Under a toy robot's plate, this part holds the motor up, guards its flywheel and lets both be seen; 30,000 are made yearly. With the motor's axis and front face as datum, the can is 20.1 mm round, 15.1 over its flats and 25 long, with a terminal block 1.4 deep under its rear end, from both sides of which leads run to the rear; the 24 mm flywheel turns 7.9 to 9.5 mm ahead, its hub and screw reaching from 4.5 to 11.2. The plate lies 7.95 above the axis, with two 5.4 mm bosses 8 mm behind the datum and 15.5 to either side that end 3.65 above the axis and take 2.6 mm screws, and the floor lies 18 below. The motor's bearing bosses stand out 1.7 mm in front, 6.15 across, and 2.3 behind, 10 across with a flat on top, 3.55 above the axis. From the plate also hang two end stops, 6 mm wide, 1.4 thick and 3.6 high, which place the motor lengthwise with 0.15 to spare at either end; two pairs of ribs beside the can, 3 and 16 mm behind the datum, 3.2 high and 19.9 across; and a guard 10 mm wide and 4 high, 12.5 to 13.7 ahead. A foam pad presses the can down with 10 to 25 N, and the toy gets dropped.

It has to be clear and survive falls under a lasting load, so it is moulded in polycarbonate, mostly 1.2 mm thick.

- The saddle has the can's own radius and carries it on its round flanks, which leaves no side play. Its roof stays 0.2 mm clear of the flat.
- The ears, 1.7 mm thick, are screwed solid onto the bosses, and the rim stops 0.2 mm short of the plate. The screws therefore squeeze the ears alone, and the rest of the cover bears only the pad's force.
- Each ear's pocket fits round its boss with less than 0.2 mm to spare at either side and so places the cover.
- The hood is 13 mm in radius inside, 1 mm clear of the flywheel, and still passes 3.9 mm above the floor. Its front is open in an arch 11 mm wide.
- A box under the end cap covers the terminals and lets the leads out to the rear, on both sides of a lip 6.8 mm wide.
- Two 4 mm vents lie under the can.
- All rooms open toward the plate, so one core forms them without slides.

The part in FreeCAD (millimetres):

```python
"""Motor cover. The motor's axis is x, its front face lies at x = -17.5 and the flywheel ahead of it toward -x; the rim is toward +z."""

import FreeCAD as App
import Part
from FreeCAD import Vector
import math

DRAFT = 1  # degrees, on moulded walls
RIB_DRAFT = 0.6  # on ribs and in narrow rooms
SHUT_OFF = 3  # where the two halves of a mould meet on a wall
WALL = 1.2  # of the small mouldings
ROOT_R = 0.4  # in inside corners
LEAD_IN = 0.3  # chamfer at the mouth of a hole
LARGE_CLEAR = 3
BODY_D = 74.5
COVER_SCREW_X, COVER_SCREW_Y = -9.5, 15.5
COVER_BOSS_D, COVER_BOSS_H = 5.4, 4.3  # so high that the screws' tips stay inside the plate
MOTOR_GAP = 0.4  # between the can's flat and the plate
MOTOR_D = 20.1
MOTOR_FLATS = 15.1
MOTOR_L = 25
FRONT_BOSS_D = 6.15
MOTOR_X = -17.5  # the can's front
AXIS_DEPTH = MOTOR_FLATS / 2 + MOTOR_GAP  # under the plate
COVER_RIM = AXIS_DEPTH - 0.2  # never reaches the plate
SADDLE_R, SADDLE_REAR = MOTOR_D / 2, 2  # the 130 can seats on its round flanks, and so has no side play
SADDLE_ROOF = MOTOR_FLATS / 2 + 0.2  # clear of the can's flat
HOOD_R, HOOD_FRONT, HOOD_REAR, HOOD_EDGE_R = 13, -30, -20.9, 1.2  # inside of the clear hood round the flywheel
ARCH_R = 5.5  # opening in the hood's front
VENT_X, VENT_D, VENT_SINK_D, VENT_SINK_H = (-13.5, -4), 4, 6.2, 0.7
BOX_W, BOX_ROOF, BOX_SKIRT, BOX_WALL = 17.6, -10.2, -5.3, 1.5  # room over the motor's terminals
EAR_W, EAR_T, EAR_ROOT_R = COVER_BOSS_D + 0.2, 1.7, 1  # each ear sits over a boss of the plate
EAR_SEAT = AXIS_DEPTH - COVER_BOSS_H - EAR_T  # screwed down solid on the boss: past the ears, the cover bears only the pad's force
CROSS_WALL, LIP_W, COVER_PLAY = 1.4, 6.8, 0.5  # a wall in front and a lip behind pass the motor, which the plate's end stops place
MOTOR_REAR = MOTOR_X + MOTOR_L + COVER_PLAY


def pair(x, y):
    """A place on the left side and its twin on the right."""
    return [(x, -y), (x, y)]


def lean(height, angle=DRAFT):
    return height * math.tan(math.radians(angle))


def prism(points, direction):
    """A closed polygon, extruded."""
    return Part.Face(Part.makePolygon(points + points[:1])).extrude(direction)


def block(x0, x1, y0, y1, root, tip, angle=RIB_DRAFT):
    """A drafted block with these edges at the height root, narrowing toward the height tip; a negative angle widens it."""
    x0, x1 = sorted((x0, x1))
    y0, y1 = sorted((y0, y1))
    wires = []
    for z, less in ((root, 0), (tip, lean(abs(tip - root), angle))):
        points = [
            Vector(x0 + less, y0 + less, z),
            Vector(x1 - less, y0 + less, z),
            Vector(x1 - less, y1 - less, z),
            Vector(x0 + less, y1 - less, z),
        ]
        wires.append(Part.makePolygon(points + points[:1]))
    return Part.makeLoft(wires, True, True)


def tunnel(radius, front, rear, roof=None, ends=(DRAFT, DRAFT), sides=DRAFT, rim=COVER_RIM):
    """A U section about the x axis, open side up, from front to rear on the axis; sides and ends spread toward the rim."""
    y, z = radius * math.cos(math.radians(sides)), -radius * math.sin(math.radians(sides))
    low = -(roof or radius + 1)
    x = front - 2
    rim_y = y + lean(rim - z, sides)
    flanks = Part.makePolygon([Vector(x, y, z), Vector(x, rim_y, rim), Vector(x, -rim_y, rim), Vector(x, -y, z)])
    arc = Part.Arc(Vector(x, -y, z), Vector(x, 0, -radius), Vector(x, y, z)).toShape()
    section = Part.Face(Part.Wire(flanks.Edges + [arc]))
    body = section.extrude(Vector(rear - front + 4, 0, 0))
    points = [Vector(front - lean(h, ends[0]), -2 * radius, h) for h in (rim + 1, low)]
    points += [Vector(rear + lean(h, ends[1]), -2 * radius, h) for h in (low, rim + 1)]
    return body.common(prism(points, Vector(0, 4 * radius, 0)))


def hood(radius, front, rear, edge):
    """The round part of the cover, with its edges rounded."""
    part = tunnel(radius, front, rear, ends=(RIB_DRAFT, RIB_DRAFT))
    return part.makeFillet(edge, [e for e in part.Edges if e.CenterOfMass.z < COVER_RIM - 1 and e.BoundBox.XLength < 1])


def ears(width, low, rim=COVER_RIM):
    """One drafted bar across both screws of the cover."""
    x, y = COVER_SCREW_X, COVER_SCREW_Y
    wires = []
    for z, r in ((low, width / 2), (rim, width / 2 + lean(rim - low))):
        wires.append(Part.Wire([
            Part.LineSegment(Vector(x + r, -y, z), Vector(x + r, y, z)).toShape(),
            Part.Arc(Vector(x + r, y, z), Vector(x, y + r, z), Vector(x - r, y, z)).toShape(),
            Part.LineSegment(Vector(x - r, y, z), Vector(x - r, -y, z)).toShape(),
            Part.Arc(Vector(x - r, -y, z), Vector(x, -y - r, z), Vector(x + r, -y, z)).toShape(),
        ]))
    return Part.makeLoft(wires, True, True)


def terminal_box(half_w, front, rear, roof, edge):
    """A block under the motor's end cap that spreads toward its skirt."""
    x = front - 2
    roof_y = half_w - lean(BOX_SKIRT - roof, SHUT_OFF)
    points = [Vector(x, -half_w, BOX_SKIRT), Vector(x, -roof_y, roof), Vector(x, roof_y, roof), Vector(x, half_w, BOX_SKIRT)]
    part = prism(points, Vector(rear - front + 4, 0, 0))
    part = part.makeFillet(edge, [e for e in part.Edges if e.CenterOfMass.z < roof + 0.01 and e.BoundBox.XLength > 1])
    return part.common(block(front, rear, -2 * half_w, 2 * half_w, BOX_SKIRT, roof, SHUT_OFF))


def cover_rooms():
    """All that is hollow in the motor cover, open toward the plate."""
    parts = [
        tunnel(SADDLE_R, MOTOR_X - COVER_PLAY, SADDLE_REAR + 1, SADDLE_ROOF),
        tunnel(FRONT_BOSS_D / 2 + LEAD_IN, HOOD_REAR, MOTOR_X + 1),
        tunnel(SADDLE_R, HOOD_REAR - 1, MOTOR_X - COVER_PLAY - CROSS_WALL, SADDLE_ROOF),
        hood(HOOD_R, HOOD_FRONT, HOOD_REAR, ROOT_R),
        tunnel(ARCH_R, HOOD_FRONT - 2 * WALL, HOOD_FRONT + 1, ends=(SHUT_OFF, DRAFT), sides=SHUT_OFF),
        ears(EAR_W, EAR_SEAT + EAR_T),
        terminal_box(BOX_W / 2, SADDLE_REAR, MOTOR_REAR + lean(BOX_SKIRT - BOX_ROOF, SHUT_OFF), BOX_ROOF, ROOT_R),
    ]
    for side in (-1, 1):  # the leads leave on both sides of the lip behind the motor
        parts.append(block(SADDLE_REAR + 1, MOTOR_REAR + 2 * WALL, side * LIP_W / 2, side * (BOX_W / 2 - WALL / 2), BOX_SKIRT, BOX_ROOF, SHUT_OFF))
    points = [  # behind the saddle the end cap lies open
        Vector(SADDLE_REAR, -BODY_D, BOX_SKIRT),
        Vector(MOTOR_REAR + 4 * WALL, -BODY_D, BOX_SKIRT),
        Vector(MOTOR_REAR + 4 * WALL + 1, -BODY_D, COVER_RIM),
        Vector(SADDLE_REAR - lean(COVER_RIM - BOX_SKIRT, SHUT_OFF), -BODY_D, COVER_RIM),
    ]
    parts.append(prism(points, Vector(0, 2 * BODY_D, 0)))
    rooms = parts[0]
    for part in parts[1:]:
        rooms = rooms.fuse(part).removeSplitter()
    return rooms


cover = hood(HOOD_R + WALL, HOOD_FRONT - WALL, HOOD_REAR + WALL, HOOD_EDGE_R)
for part in (
    tunnel(SADDLE_R + WALL, HOOD_REAR, SADDLE_REAR + 1, SADDLE_ROOF + WALL),
    terminal_box(BOX_W / 2 + BOX_WALL, SADDLE_REAR - WALL, MOTOR_REAR + BOX_WALL, BOX_ROOF - WALL, ROOT_R + WALL),
    ears(EAR_W + 2 * WALL, EAR_SEAT),
):
    cover = cover.fuse(part).removeSplitter()

# where the ears meet the saddle's flanks
ear_roots = [
    e for e in cover.Edges
    if abs(e.CenterOfMass.x - COVER_SCREW_X) < EAR_W
    and abs(abs(e.CenterOfMass.y) - SADDLE_R - WALL) < 0.2
    and EAR_SEAT - 0.1 < e.CenterOfMass.z < COVER_RIM - 1
]
cover = cover.makeFillet(EAR_ROOT_R, ear_roots)
cover = cover.cut(cover_rooms())
for x, y in pair(COVER_SCREW_X, COVER_SCREW_Y):
    cover = cover.cut(Part.makeCylinder(LARGE_CLEAR / 2, EAR_T, Vector(x, y, EAR_SEAT)))
for x in VENT_X:
    base = Vector(x, 0, -SADDLE_ROOF - WALL)
    cover = cover.cut(Part.makeCylinder(VENT_D / 2, WALL, base))
    cover = cover.cut(Part.makeCone(VENT_SINK_D / 2, VENT_D / 2, VENT_SINK_H, base))

result = cover.removeSplitter()
Part.show(result)
```
